In a scanner's linear axis, this part carries the ball nut and pushes two runners, with up to 680 N either way; 80 are needed a year. Taking heights from the bed's underside and widths from the screw's axis, the screw is 34 high, its nut has a 28 mm body and a flange drilled for four M5 on a 38 mm circle at 45 degrees, and the runners' undersides are 45 high, centred 76 each side, each with 5.5 mm holes 14 either side of its centre and a 5.02 mm dowel hole on it. Under each runner a 12 mm shaft lies 28 high on a pedestal 14 wide at its foot, 30 to one side of the screw a sensor 13 high must see metal within 2 mm as the part passes over it, a ball carriage ends 12.5 from the part's mid-plane, and the covers' screws end 62 high.

One piece has to join the nut to both runners and set their spacing. I mill it from 20 mm thick 6061, with the outline and nut bore in one holding. That thickness leaves 2.5 mm to the ball carriages.

Loaded at the middle and held 76 mm each side, it sees 680 x 152 / 4 = 25.8 N m. Beside the bore only 11.5 mm of height remains, so the stress is 25,800 / (11.5 x 20² / 6) = 34 MPa.

The bore is 28.5 mm, so the nut can be set in line with the screw before its flange is tightened. Notches 18 mm wide clear each shaft by 3 mm. The underside is 14 high and passes 1 mm above the sensor. A pressed dowel at each runner fixes the spacing, with an M5 thread on either side of it. The middle rises to 54 to back the nut's flange.

The part in OpenSCAD (millimetres):

```openscad
// Wide yoke.

$fn = 96;
eps = 0.01;

PITCH = 0.8;  // M5
DOWEL_D = 5;
PRESS = -0.02;
LEAD_IN = 0.5;

SHAFT_W = 28;
SCREW_W = 34;

// SBR12UU
CARRIAGE_W = 40;
CARRIAGE_TOP = 45;
CARRIAGE_HOLES = 14;

YOKE_T = 20;
YOKE_LOW = 14;
YOKE_HALF = 22;
YOKE_NOTCH = 18;

// DIN 69051
NUT_D = 28;
NUT_FLATS = 40;
NUT_CIRCLE = 38;
NUT_SETTING = 0.5;

SHAFTS = 76;

// Round hole down from the origin.
module bore(d, depth) {
    translate([0, 0, -depth])
        cylinder(d = d, h = depth + eps);
}

// Blind thread, with the tap drill's run-out.
module tap(d, depth) {
    bore(d, depth);
    bore(d - PITCH, depth + 3 * PITCH);
}

module chamfer_mouth(d, depth = LEAD_IN) {
    translate([0, 0, -depth])
        cylinder(r1 = d / 2, r2 = d / 2 + depth + eps, h = depth + eps);
}

// Fitted bore with a lead-in.
module seat(d, depth) {
    bore(d, depth);
    chamfer_mouth(d);
}

function xy(c) = [c[0], c[1]];
function unit(v) = v / norm(v);

// Points of the arc that rounds the square corner p between its neighbours.
function arc(p, before, after, r, steps = $fn / 4) =
    let (a = unit(before - p), b = unit(after - p), centre = p + r * (a + b))
    [for (i = [0 : steps])
        let (t = 90 * i / steps)
        centre - r * (b * cos(t) + a * sin(t))];

// A profile through square corners [a, b, radius].
module outline(corners) {
    n = len(corners);
    polygon([
        for (i = [0 : n - 1])
            let (c = corners[i],
                 before = xy(corners[(i + n - 1) % n]),
                 after = xy(corners[(i + 1) % n]))
            each c[2] > 0 ? arc(xy(c), before, after, c[2]) : [xy(c)]
    ]);
}

NUT_HALF = NUT_CIRCLE / 2 * cos(45);

end = SHAFTS + CARRIAGE_W / 2;
notch = YOKE_NOTCH / 2;
crown = SCREW_W + NUT_FLATS / 2;
leg = 22;

half = [
    [SHAFTS - notch, YOKE_LOW, 2],
    [SHAFTS - notch, SHAFT_W + notch, notch - 1],
    [SHAFTS + notch, SHAFT_W + notch, notch - 1],
    [SHAFTS + notch, leg, 2],
    [end, leg, 2],
    [end, CARRIAGE_TOP, 0],
    [YOKE_HALF, CARRIAGE_TOP, 5.5],
    [YOKE_HALF, crown, 2]
];
other_half = [for (i = [len(half) - 1 : -1 : 0]) [-half[i][0], half[i][1], half[i][2]]];

difference() {
    rotate([90, 0, 90])
        linear_extrude(YOKE_T, center = true)
            outline(concat(half, other_half));

    translate([-YOKE_T / 2, 0, SCREW_W]) rotate([0, -90, 0]) {
        // the nut is set in line with the screw before its flange is tightened
        seat(NUT_D + NUT_SETTING, YOKE_T + eps);

        for (u = [-NUT_HALF, NUT_HALF], v = [-NUT_HALF, NUT_HALF])
            translate([u, v, 0])
                bore(5, YOKE_T + eps);
    }

    for (side = [-SHAFTS, SHAFTS]) translate([0, side, CARRIAGE_TOP]) {
        for (v = [-CARRIAGE_HOLES, CARRIAGE_HOLES])
            translate([0, v, 0])
                tap(5, 12);

        seat(DOWEL_D + PRESS, CARRIAGE_TOP - SHAFT_W);
    }
}
```
